- Plain pivot on the free side of a camera's tilt axis; a servo drives and locates the other side.
- Datum: the outer face of the camera cradle, which has an M4 thread on the axis.
- The yoke's arm stands 3 mm from that face and is 1.5 mm thick. It has an 8.4 mm hole on the axis.
- The cradle goes into the yoke first; the pivot must then go in from outside.
- An M4 button screw has a 7.6 mm head.
- Motion: ±90°, slow and occasional, dry.
- Load: half of 0.15 kg at 8 g, about 6 N.
- One a year.

The pivot must pass through the yoke's hole from outside, clamp to the cradle and leave the yoke free. A plain turned sleeve does this.

At 8 mm outside it has 0.4 mm of play in the hole, which forgives small errors between two bent brackets. It is also larger than the 7.6 mm screw head, so the head never rubs on the yoke. The 5.5 mm length bridges the 3 mm gap and the 1.5 mm arm and stands 1 mm proud. The screw therefore clamps the sleeve and not the arm. The bore is 4.2 mm for the M4 screw.

Pressure is 6 N / (8 × 1.5 mm) = 0.5 MPa, so 6061 bar will do for slow, rare swings. A 0.4 mm chamfer on the outside leads it into the hole.

The part in CadQuery (millimetres):

```python
"""Tilt bush. Z is the tilt axis, outward; z = 0 is the middle of the length, so the cradle's outer face is at z = -2.75."""

import cadquery as cq

BREAK = 0.4  # lead-in chamfer on turned edges
TILT_BUSH = (8, 4.2, 5.5)  # outside, bore, length; it is screwed to the cradle and turns in the yoke


def bush(outside, bore, length):
    return (
        cq.Workplane("XY")
        .cylinder(length, outside / 2)
        .edges("%CIRCLE")
        .chamfer(BREAK)
        .faces(">Z")
        .workplane()
        .hole(bore)
    )


result = bush(*TILT_BUSH)
```
